In an underwater manipulator, one pin carries the eye of the lifting strut between the arm's two side plates and also ties those plates against twist.

Distances are from the pin's middle, the same on both sides.
- Strut eye: 16 mm wide, centred, with a plain bush of 20 mm bore.
- A steel spacer, dowelled to each plate, begins 8.5 mm out. Its conical bore, taper 1:5 on diameter, runs from 20.1 mm diameter at 17.85 mm to 15 mm at 43.35 mm. Its floor is at 44 mm.
- An M8 screw enters through each floor and reaches 10.7 mm past it.
- The plates' inner faces are at 45.5 mm.
- Load at the eye: 7.5 kN working, 10.6 kN in a snag. Twist to hold at each end: 54 N m.
- Seawater; 40 a year.

The pin must bend little and must not turn in its spacers. A plain end would leave play under twist, so both ends are cones, 25 mm long, that the screws draw tight. With 14 kN of screw pull and a friction of 0.15, each cone holds about 73 N m against the 54 asked.

Taken as supported at the plates, 10.6 kN × 91 / 4 gives 241 N m. On a 19.95 mm shank that is about 310 MPa, so the stock is cold-drawn 316 with 500 MPa proof stress.

The pin is 87.2 mm long and ends 0.4 mm short of each spacer's floor, so the screw tightens on the cone and not on the end face. The M8 threads are 12 mm deep, which takes the screws' 10.3 mm. The shank is ground first. The cones are turned last, to a gauge and within 0.1 mm along, since their diameter decides how far the pin draws in: 0.08 mm too little would use up the 0.4 mm.

CAD program (OpenSCAD, mm):

```openscad
// Top pin.

$fn = 96;

LEAD = 0.5;  // lead-in chamfer of bores, pins and spigots
RUN = 0.05;  // running play, off the shaft
PITCH = 1.25;  // ISO coarse thread, M8
GAP = 91;  // between the side plates
PIN_SEAT = 3.5;
TOP_PIN_D = 20;
TAPER = 5;
CONE_TAP = 12;
CONE_FLOOR = 5;
DRAW = 0.4;
TOP_CONE = 25;  // length of each cone
TAP_D = 8;
eps = 0.01;

// The point at that distance from a, towards b.
function toward(a, b, distance) = a + distance * (b - a) / norm(b - a);

// A blind thread, drilled two pitches deeper; it goes down from z = 0.
module tapped(d, depth) {
    translate([0, 0, -depth])
        cylinder(d = d, h = depth + eps);
    translate([0, 0, -depth - 2 * PITCH])
        cylinder(d = d - PITCH, h = depth + 2 * PITCH + eps);
}

// z = 0 is its middle.
module coned_pin(d, cone) {
    end = GAP / 2 + PIN_SEAT - CONE_FLOOR - DRAW;
    r = (d - RUN) / 2;
    r_end = r - cone / TAPER / 2;

    difference() {
        rotate_extrude()
            polygon([
                [0, -end],
                [r_end - LEAD, -end],
                toward([r_end, -end], [r, cone - end], LEAD),
                [r, cone - end],
                [r, end - cone],
                toward([r_end, end], [r, end - cone], LEAD),
                [r_end - LEAD, end],
                [0, end]
            ]);
        for (turn = [0, 180])
            rotate([turn, 0, 0])
                translate([0, 0, end])
                    tapped(TAP_D, CONE_TAP);
    }
}

coned_pin(TOP_PIN_D, TOP_CONE);
```
